This lid closes the chamber of a hydraulic vane joint in a titanium barrel of 128 mm outside diameter, works at 207 bar, is tested at 310 and runs in fresh water; four are needed a year. Measured inward from the barrel's end plane, with a fixed plate 2 mm outside it, the barrel has a face at 11 mm with 24 M6 threads on a 114 mm circle, then a bore of 105 mm down to a ledge at 21.2 mm that carries a sealing ring 2.5 mm high. On the axis a 40 mm journal turns in a flanged bush, 44 mm outside and 14 long, behind a seal of 50 by 3 mm at the chamber; two 10 mm pins, 37 mm from the axis and 9 to each side of a radius midway between two threads, reach up to 12.5 mm from the end plane, and a resolver ring of 78 by 56 by 3.7 mm faces outward, at most 0.7 mm proud.

At test pressure the lid is pushed off with 31 × π/4 × (105² − 40²) = 229 kN. Twenty-four M6 screws of class A4-100, tightened to 11 kN or 547 MPa, hold 264 kN, so the joint stays shut. Their heads are sunk 6.5 mm into an 11 mm flange.

A spigot of 104.95 mm goes on to 19 mm depth. There it leaves the ring on the ledge 2.2 mm, and so squeezes it by 0.3. A groove 3.4 mm wide, with a bottom diameter of 101 mm, takes an O-ring with 20% squeeze.

From outside, a 44 mm seat 14.2 mm deep holds the bush; from inside, a 50 mm recess holds the shaft seal. The pins enter blind holes 7 mm deep. A ring groove 3 mm deep takes the resolver.

Nearly everything is round, so the cap is turned, and only the holes are milled. Stainless 420 carries the screw heads at about 250 MPa. The lid's bending asks more of it: as a ring plate some 17.5 mm thick, held at the screws, it bears about 1.7 × 31 × 57² / 17.5² = 560 MPa round the bush at test pressure. Annealed 420 yields at some 350 MPa, so the steel is bought quenched and tempered, with a yield point of at least 650 MPa. Nickel plating keeps it from corroding where it lies wet against titanium.

CAD program (FreeCAD, mm):

```python
"""Large cap."""

from math import cos, radians, sin

import FreeCAD as App
import Part
from FreeCAD import Vector

END_WALL = 19
CAP_FLANGE = 11
BUSH_WALL = 2
BUSH_SEAT = 14.2
HUB_SEAL = 5
HUB_SEAL_T = 3
CORNER_W = 1.5
RESOLVER_D = 78
RESOLVER_BORE = 56
RESOLVER_SUNK = 3
CAP_SINK = 6.5
DOWEL_DEPTH = 7


class LARGE:
    r = 64
    bore = 102
    journal = 40
    cap_screws = 24
    pin = 10
    pins = [(-37, -9), (-37, 9)]


CLEAR = {3: 3.2, 4: 4.5, 5: 5.5, 6: 6.6, 8: 9, 10: 11, 12: 13.5, 16: 17.5, 20: 21}
SINK = {5: 10, 6: 11, 8: 15, 10: 18, 12: 20}


def polar(r, bearing):
    return r * cos(radians(bearing)), r * sin(radians(bearing))


def ring(pcd, count, start=0):
    return [polar(pcd / 2, start + 360 * k / count) for k in range(count)]


def lathe(*profile):
    """Revolves corners (diameter, z) about z."""
    points = [Vector(d / 2, 0, z) for d, z in profile]
    face = Part.Face(Part.makePolygon(points + points[:1]))
    return face.revolve(Vector(0, 0, 0), Vector(0, 0, 1), 360)


def boss(d, z0, z1, bore):
    outer = Part.makeCylinder(d / 2, z1 - z0, Vector(0, 0, z0))
    return outer.cut(Part.makeCylinder(bore / 2, z1 - z0, Vector(0, 0, z0)))


def holes(part, z, points, d, depth):
    """Holes into the face at height z; a negative depth goes up."""
    base = min(z, z - depth)
    return part.cut([Part.makeCylinder(d / 2, abs(depth), Vector(x, y, base)) for x, y in points])


def counterbored(part, z, points, d, depth, sink):
    part = holes(part, z, points, CLEAR[d], depth)
    return holes(part, z, points, SINK[d], sink)


def cap_seat(a):
    return a.bore + 2 * CORNER_W


def cap_screws(a):
    return ring(2 * a.r - 14, a.cap_screws, 180 / a.cap_screws)


a = LARGE

spigot, groove, seat, lip, seal = cap_seat(a) - 0.05, cap_seat(a) - 4, a.journal + 2 * BUSH_WALL, a.journal + 0.4, a.journal + 2 * HUB_SEAL
p = lathe((seat + 1.2, 0), (2 * a.r - 2, 0), (2 * a.r, -1), (2 * a.r, -CAP_FLANGE), (spigot, -CAP_FLANGE), (spigot, -13.4), (groove, -13.4),
          (groove, -16.8), (spigot, -16.8), (spigot, 0.3 - END_WALL), (spigot - 0.6, -END_WALL), (seal, -END_WALL), (seal, HUB_SEAL_T - END_WALL),
          (lip, HUB_SEAL_T - END_WALL), (lip, -BUSH_SEAT), (seat, -BUSH_SEAT), (seat, -0.6))
p = p.cut(boss(RESOLVER_D + 0.2, -RESOLVER_SUNK, 0, RESOLVER_BORE - 0.2))
p = counterbored(p, 0, cap_screws(a), 6, CAP_FLANGE, CAP_SINK)
p = holes(p, -END_WALL, a.pins, a.pin, -DOWEL_DEPTH)

result = p.removeSplitter()
Part.show(result)
```
